- Closes the space round a fan shaft between a hot chamber's roof and the motor above it, and presses the seal at each end.
- Datum: the roof's upper face. The roof is 0.91 mm thick with a 12.2 mm hole.
- Motor flange: 45 mm above the datum, held by separate spacers.
- Shaft: 5.96 mm, 2,500 rpm; it must run free.
- Lower seal: silicone washer 19 x 11.6 mm, 3 mm thick, to be pressed to 2.4 mm on the roof.
- Upper seal: rubber disc 18 mm across, 1 mm thick, to be pressed to 0.8 mm under the motor.
- The insulation round it has an 18.5 mm bore.
- The fan's hub turns 3.9 mm below the datum.
- Humid air at 37 °C; 180 °C at the lower end when sterilising.
- 1,000 a year.

PTFE bears 180 °C, leads little heat up to the motor and does no harm if the shaft brushes it. I turn the sleeve from rod and drill it, which needs no tool of its own.

The body's length follows from the stack: 45 - 2.4 - 0.8 = 41.8 mm, so tightening the motor sets both seals. It is 18 mm across, to cover the upper disc and slip into the insulation.

A 12 mm spigot, 4.2 mm long, centres the sleeve in the roof's hole. The washer's 11.6 mm bore grips it. The spigot ends 2.1 mm above the hub. The 6.2 mm bore leaves 0.12 mm round the shaft.

PTFE grows: 41.8 mm x 0.00013 x 100 K is about 0.5 mm, which the soft washer has to take up. That should be tested over repeated hot cycles.

The model, in build123d:

```python
"""Shaft sleeve, drawn upside down: z = 0 is its upper end, 44.2 mm above the roof's upper face, and z runs down to the spigot."""

from build123d import *

SPACER_H = 45
SEAL_FITTED = 2.4
SLEEVE_BORE = 6.2
SHAFT_SEAL_T = 1
SLEEVE_H = SPACER_H - SEAL_FITTED - 0.8 * SHAFT_SEAL_T
SHAFT_SLEEVE = [(9, 0), (9, SLEEVE_H), (6, SLEEVE_H), (6, SLEEVE_H + 3.7), (5.5, SLEEVE_H + 4.2)]
outline = SHAFT_SLEEVE
bore = SLEEVE_BORE

with BuildPart() as p:
    with BuildSketch(Plane.XZ):
        Polygon((bore / 2, outline[0][1]), *outline, (bore / 2, outline[-1][1]), align=None)
    revolve(axis=Axis.Z)

result = p.part
```
